Two rods connect the lifting arms of a trawl to the hinged bow under its net, raising it or pressing it onto the seabed. Each rod's pins are 884 mm apart. Flat eyes, 8 mm thick, form the two ends and take up the first 38 mm from each pin; this part is the length between them. The drive is limited to 144 N m, and its shortest lever is 45 mm. If a stone catches one side, a single rod gets all of it, in compression. It stays in salt water and should not block the view of the net. Four a year.

144 N m on a 45 mm lever is 3.2 kN, and at this length the danger is buckling, not crushing. Stiffness for little width and weight means a tube.

With 18 mm outside and a 2 mm wall, the second moment is 3,267 mm⁴. Pinned 884 mm apart it buckles at 8.7 kN, 2.7 times the load, while plain compression is only 32 MPa. Since stiffness decides and not strength, ordinary S235 is enough. A solid 25 x 10 flat would buckle at 5.5 kN and weigh two and a half times as much.

The tube is sawn square to 808 mm, which is 884 less 38 at each end. Both ends stay open beside the flat eyes, so that molten zinc runs through when the welded rod is galvanised, and sea water drains later. Paint goes over the zinc.

The model, in CadQuery:

```python
"""Push rod. Its bore stays open on both sides of each eye, so that zinc and sea water run through."""

import math
import cadquery as cq

SOLE_Z = 65
BAR_T = 6
EYE_X = 392
EYE_R = 30
EYE_LEG = 24
BEAM_HEIGHT = 510
BEAM_Z = SOLE_Z + BEAM_HEIGHT
SHAFT_AT = (85, -15)
ARM_L = 60
ARM_DIP = 123
PUSH_ROD_D, PUSH_ROD_WALL = 18, 2               # a tube, so that one rod alone stays straight at the drive's limit
FORK_SEAT = 38
FOOT_RISE = 14
FOOT_START = 140
HANGER_RUN = 340


def sin(angle):
    return math.sin(math.radians(angle))


def cos(angle):
    return math.cos(math.radians(angle))


SHAFT_X, SHAFT_Z = SHAFT_AT[0], BEAM_Z + SHAFT_AT[1]
FOOT_DIR = cq.Vector(cos(FOOT_RISE), 0, sin(FOOT_RISE))
HEEL = cq.Vector(EYE_X, 0, SOLE_Z + BAR_T + EYE_LEG) + FOOT_DIR * EYE_R      # where the net's footrope is made fast to the trawl's frame

# The hanger sits on the footrope's straight leg, in one upright plane with the arm
HANGER_TOP = HEEL + FOOT_DIR * (FOOT_START + HANGER_RUN)
ARM_TIP = cq.Vector(SHAFT_X + ARM_L * cos(ARM_DIP), 0, SHAFT_Z - ARM_L * sin(ARM_DIP))
PUSH_ROD_RUN = HANGER_TOP - ARM_TIP
PUSH_ROD_L = PUSH_ROD_RUN.Length - 2 * FORK_SEAT

result = (
    cq.Workplane("XY")
    .circle(PUSH_ROD_D / 2)
    .circle(PUSH_ROD_D / 2 - PUSH_ROD_WALL)
    .extrude(PUSH_ROD_L)
)
```
